Base of a small desk turntable, 200 a year. Heights are from the desk, radii from the turning axis.
- Two 6802 bearings (15 x 24 x 5) on the axis, undersides at 8 and 31. The upper one carries the weight. A 23.2 cap, screwed to the turning spindle from below, clamps both inner rings with a spacer between them, and holds the lower bearing up; the balls must not be preloaded.
- Geared stepper, shaft up, 30 off the axis, face at 28. Can 28 x 19, centred 8 from the shaft; ears 35 apart, 0.8 thick; cap 14.6 wide. Its gear allows 0.5 error in centres.
- Driver board 44 x 38, holes 37 x 31 apart, centre at radius 42, underside at 7.8.
- Supply plug enters radially at 15.9; grip up to 12.5.
- Rocker switch, cut-out 13.5 x 8.5.
- Above turns a disc, its underside at 39.4: gear and bosses down to 32.4 between radii 39 and 50, ribs down to 36.4 between radii 44 and 65.9. The motor's wires must stay clear.
- Stick-on pads 8 x 2.2.
- Load: 20 N down, up to 64 from the axis. Whole turntable with its load: 345 g.

Everything here is located from one axis, so one PETG print, floor down, holds it all, with the seats upright and used as printed.

- A central tower takes the bearings. The upper seat is 24.4 mm with six crush ribs at 23.92, which grip without a press. The lower seat is 24.2 mm and 0.4 too deep, so that bearing floats.
- A 28.2 mm cradle round the can sets the gear centres, and its slot clocks the cap. Two posts take the screws that hold the ears down.
- The drum is 139 mm across with a 1.6 mm wall, which leaves 2 mm round the turning ribs.
- Eight pads at radius 63 put the tipping lines at 58.2. At 64 mm, 20 N then tips with 20 x 5.8 = 116 N mm against the weight's 3.38 x 58.2 = 197. Six pads would put the lines at 54.6, and 20 N would just tip the drum: 20 x 9.4 = 188 N mm against 3.38 x 54.6 = 185. The load at 64 mm still needs a test.
- Three floor ribs tie tower to wall. Each has an eye, and two of these guide the motor's wires.
- The 13 mm plug inlet has a gabled top and prints without support.

The part in CadQuery (millimetres):

```python
"""Drum."""

import math
import cadquery as cq

LEAD_IN = 0.4
PUSH, SLIDE = 0.1, 0.2  # printed clearance a side
CAN_D = 28
CAN_OFFSET = 8
EAR_PITCH = 35
EAR_T = 0.8
CAP_W, CAP_H, CAP_OUT = 14.6, 16, 17
CAN_ROOM = 0.4  # under the motor's cap, so that the ears seat first
BIG_SCREW = (3, 10, 7, 0.8)
BIG_PILOT = 2.4
BOARD_SCREW = (2.2, 6.5, 4.2, 1.8)
SMALL_PILOT = 1.7
SMALL_BOSS_D = 5.5
DRUM_D, DRUM_Z, DRUM_TOP, DRUM_WALL = 139, 1.2, 38.4, 1.6
FLOOR_T, RIBS, RIB_ANGLE, RIB_T, RIB_H = 1.6, 3, 60, 2, 6
PADS, PAD_D, PAD_H, PAD_R = 8, 8, 2.2, 63  # the tipping lines lie 58.2 from the axis; with six pads 20 N at 64 would tip it
PLUG_WAY_W, PLUG_WAY_L = 6.4, 9.8  # an opening that passes a motor's plug end on
EYE_R, EYE_Z = 61, 15
BEARING_D = 24
BEARING_W = 5
LOW_SEAT_D = BEARING_D + 2 * PUSH
TOP_SEAT_D = BEARING_D + 2 * SLIDE
CRUSH_RIBS, CRUSH_RIB_D, CRUSH = 6, 1.6, 0.04  # they grip the upper bearing: this much a side as drawn, about 0.1 as printed
TOWER_D, TOWER_BORE, LOW_BEARING_Z, TOP_BEARING_Z = 28.5, 22, 8, 31
BEARING_FLOAT = 0.4  # the lower outer ring slides in a seat this much too deep, so that the spindle's cap can't preload the balls
BASE_MOTOR_ANGLE, BASE_MOTOR_Z, POST_D, CRADLE_WALL = 120, 28, 7, 2
BASE_BOARD_X = 42
BASE_BOARD_Z = 7.8
BASE_BOARD_HOLES = [(x, y) for x in (-18.5, 18.5) for y in (-15.5, 15.5)]
INLET_D = 13  # passes plug grips of up to 12.5
ROCKER_ANGLE, ROCKER_Z = 35, 18  # the platter's switch, in the wall beside the plug
MODULE, PINION_TEETH, RING_TEETH = 1, 20, 80
CENTRES = MODULE * (RING_TEETH - PINION_TEETH) / 2
BOARD_T = 1.6
JACK_AXIS = 6.5
ROCKER_CUT_L = 13.5
ROCKER_CUT_W = 8.5
BASE_MOTOR_IN_DRUM = cq.Location((0, 0, 0), (0, 0, 1), BASE_MOTOR_ANGLE) * cq.Location((CENTRES, 0, BASE_MOTOR_Z), (0, 0, 1), 90)
ROCKER_IN_DRUM = cq.Location((0, 0, 0), (0, 0, 1), ROCKER_ANGLE) * cq.Location(cq.Plane((DRUM_D / 2, 0, ROCKER_Z), (0, 0, 1), (1, 0, 0)))
EARS = [(side * EAR_PITCH / 2, -CAN_OFFSET) for side in (-1, 1)]


def polar(radius, degrees):
    return radius * math.cos(math.radians(degrees)), radius * math.sin(math.radians(degrees))


def lying_hole(diameter):
    """A hole with a gable on its +x side, which prints without support."""
    r = diameter / 2
    gable = [polar(r, -45), (1.1 * r, -0.31 * r), (1.1 * r, 0.31 * r), polar(r, 45), polar(r, -45)]
    return cq.Sketch().circle(r).polygon(gable).clean()


floor, low_seat, top_seat, inner = DRUM_Z + FLOOR_T, LOW_SEAT_D / 2, TOP_SEAT_D / 2, DRUM_D / 2 - DRUM_WALL
tower_top, ledge = TOP_BEARING_Z + BEARING_W, LOW_BEARING_Z + BEARING_W + BEARING_FLOAT
grip, cradle, cradle_h = BEARING_D / 2 - CRUSH, CAN_D / 2 + PUSH, BASE_MOTOR_Z - EAR_T - floor

# wall, floor and the tower with its two bearing seats
drum = (
    cq.Workplane("XZ")
    .polyline([
        (low_seat + LEAD_IN, DRUM_Z), (DRUM_D / 2 - LEAD_IN, DRUM_Z), (DRUM_D / 2, DRUM_Z + LEAD_IN),
        (DRUM_D / 2, DRUM_TOP), (inner, DRUM_TOP), (inner, floor), (TOWER_D / 2, floor),
        (TOWER_D / 2, tower_top), (top_seat, tower_top), (top_seat, TOP_BEARING_Z), (TOWER_BORE / 2, TOP_BEARING_Z),
        (TOWER_BORE / 2, ledge + 1.2), (low_seat - 0.2, ledge), (low_seat, ledge), (low_seat, DRUM_Z + LEAD_IN),
    ])
    .close()
    .revolve(360, (0, 0, 0), (0, 1, 0))
)
drum = drum.union(
    cq.Workplane("XY", origin=(0, 0, TOP_BEARING_Z))
    .polarArray(grip + CRUSH_RIB_D / 2, 0, 360, CRUSH_RIBS)
    .circle(CRUSH_RIB_D / 2)
    .extrude(BEARING_W)
)
# one lead-in over seat and ribs
drum = drum.cut(cq.Workplane(obj=cq.Solid.makeCone(grip - 0.2, top_seat + LEAD_IN, 1, cq.Vector(0, 0, tower_top - 1))))

# three ribs take the tower's load to the wall and its pads
drum = drum.union(
    cq.Workplane("XY", origin=(0, 0, floor))
    .polarArray((low_seat + DRUM_D / 2) / 2, RIB_ANGLE, 360, RIBS)
    .rect(DRUM_D / 2 - low_seat - 2, RIB_T)
    .extrude(RIB_H)
)

# on each rib an eye keeps the motor's lead down, clear of the gears
half, low, high = PLUG_WAY_W / 2, EYE_Z - PLUG_WAY_L / 2, EYE_Z + PLUG_WAY_L / 2
eye = (
    cq.Workplane("XZ")
    .moveTo(EYE_R - half - 3, floor)
    .rect(inner + 0.5 - (EYE_R - half - 3), high + half + 2 - floor, centered=False)
    .polyline([(EYE_R - half, low), (EYE_R + half, low), (EYE_R + half, high), (EYE_R, high + half), (EYE_R - half, high)])
    .close()
    .extrude(RIB_T / 2, both=True)
)
for k in range(RIBS):
    drum = drum.union(eye.rotate((0, 0, 0), (0, 0, 1), RIB_ANGLE + k * 360 / RIBS))

# seats of the rubber feet
feet = cq.Workplane("XY", origin=(0, 0, DRUM_Z)).polarArray(PAD_R, 0, 360, PADS)
drum = drum.union(feet.circle(PAD_D / 2 + 2).extrude(PAD_H - DRUM_Z + FLOOR_T))
feet = cq.Workplane("XY", origin=(0, 0, DRUM_Z)).polarArray(PAD_R, 0, 360, PADS)
drum = drum.cut(feet.circle(PAD_D / 2 + SLIDE).extrude(PAD_H - DRUM_Z))

# A cradle round the 28BYJ-48's can sets the gears' centres, and its slot clocks the cap; the screws only hold the ears down on two posts
motor = cq.Workplane(cq.Plane(BASE_MOTOR_IN_DRUM * cq.Location((0, 0, -EAR_T))))
drum = (
    drum.copyWorkplane(motor)
    .pushPoints(EARS)
    .circle(POST_D / 2)
    .extrude(-cradle_h)
    .copyWorkplane(motor)
    .pushPoints([(0, -CAN_OFFSET)])
    .circle(cradle + CRADLE_WALL)
    .extrude(-cradle_h)
    .copyWorkplane(motor)
    .pushPoints([(0, -CAN_OFFSET)])
    .cskHole(2 * cradle, 2 * (cradle + LEAD_IN), 90, cradle_h)
    .copyWorkplane(motor)
    .pushPoints([(0, -CAN_OFFSET - CAP_OUT / 2)])
    .rect(CAP_W + 2 * SLIDE, CAP_OUT)
    .cutBlind(-(CAP_H + CAN_ROOM))
    .copyWorkplane(motor)
    .pushPoints(EARS)
    .cskHole(BIG_PILOT, BIG_PILOT + 2 * LEAD_IN, 90, BIG_SCREW[1] + 0.5)
)

# board posts
board = cq.Workplane("XY", origin=(BASE_BOARD_X, 0, BASE_BOARD_Z))
drum = (
    drum.copyWorkplane(board)
    .pushPoints(BASE_BOARD_HOLES)
    .circle(SMALL_BOSS_D / 2)
    .extrude(-(BASE_BOARD_Z - floor))
    .copyWorkplane(board)
    .pushPoints(BASE_BOARD_HOLES)
    .cskHole(SMALL_PILOT, SMALL_PILOT + 2 * 0.3, 90, BOARD_SCREW[1] - BOARD_T + 0.7)
)

# inlet of the supply plug
drum = drum.cut(
    cq.Workplane(cq.Plane((inner - 1, 0, BASE_BOARD_Z + BOARD_T + JACK_AXIS), (0, 0, 1), (1, 0, 0)))
    .placeSketch(lying_hole(INLET_D))
    .extrude(DRUM_WALL + 2)
)

# cut-out of a 15 x 10.5 rocker switch, lengthened for this wall
drum = drum.cut(
    cq.Workplane(cq.Plane(ROCKER_IN_DRUM))
    .rect(ROCKER_CUT_L + 2 * PUSH, ROCKER_CUT_W)
    .extrude(-2 * DRUM_WALL)
)

result = drum
```
